Sixty nuts a year are wanted for the width drive of a vacuum slit, each taking an M6 × 0.5 steel screw and guiding the plunger that the screw pushes inward with up to 80 N. Heights count from the housing's flat: below it the nut enters a 14 mm bore with a 14 × 1.5 mm O-ring at the mouth, and above it a base bored 11.00 mm grips from 10 to 19 mm. The plunger's 7.97 mm head, 10 mm long with a greased 1.5 mm cord ring in a 5.65 mm groove, has its top between 1.5 and 9 mm; the screw's 7.4 mm collar, 2 mm thick above it, must stop at 11 mm, and the thimble at 19.5 mm.

Screw and plunger should share one axis, so thread and guide are cut in the same turned piece. Phosphor bronze runs well against both steels and contains no zinc to spoil the vacuum.

The guide is 8 mm, with 0.03 mm of play. It squeezes the plunger's ring from 1.5 to 1.175 mm, or 22%, and its mouth flares to 8.8 mm to let the ring in uncut. The nut reaches 15 mm below the flat, so the plunger's head stays inside it over the whole stroke.

At 11 mm the bore steps down to the thread, and this step stops the collar. The 8.5 mm of thread carries 80 N at about 1 MPa on its flanks.

The stem is 11.04 mm, a press fit in the base, gripped only above the full-size guide. Its top at 19.5 mm stops the thimble. The 13.97 mm lower part forms a shoulder that passes the thrust to the base.

The model, in build123d:

```python
"""Micrometer nut. The micrometer's thread and the plunger's upper guide, on one axis. The thread and the screw's collar lie on the air side of the plunger's ring, greased."""

from build123d import *

RUN = 0.03
TIGHT = 0.04
REAM_STOCK, PILOT_OVER = 0.2, 1  # a reamed hole's pilot is so much narrower and deeper
FLAT = 63
NUT_D = 14
GUIDE_D = 8
BUSH_D = 11
SCREW_D = 6
NUT_FLOOR = 11
NUT_H = 19.5
NUT_IN = 15
MOUTH_D = 8.8
MOUTH_L = 0.7
NUT_TOP = [(BUSH_D - 0.6, NUT_H), (BUSH_D + TIGHT, NUT_H - 1), (BUSH_D + TIGHT, 0), (NUT_D - RUN, 0)]
NUT_END = [(NUT_D - 0.8, -NUT_IN), (NUT_D - RUN, 1 - NUT_IN)]
DOWN = (Align.CENTER, Align.CENTER, Align.MAX)


def turned(*corners):
    with BuildPart() as piece:
        with BuildSketch(Plane.XZ):
            Polygon(*[(d / 2, z) for d, z in corners], align=None)
        revolve(axis=Axis.Z)
    return piece.part


def hole(d, depth):
    Cylinder(d / 2, depth, align=DOWN, mode=Mode.SUBTRACT)


mouth = MOUTH_L - NUT_IN
with BuildPart() as nut:
    add(turned((SCREW_D, NUT_H), *NUT_TOP, *NUT_END[::-1], (MOUTH_D, -NUT_IN), (GUIDE_D, mouth), (SCREW_D, mouth)))
    with Locations((0, 0, NUT_FLOOR)):
        hole(GUIDE_D - REAM_STOCK, FLAT)
    with Locations((0, 0, NUT_FLOOR - PILOT_OVER)):
        hole(GUIDE_D, FLAT)

result = nut.part
```
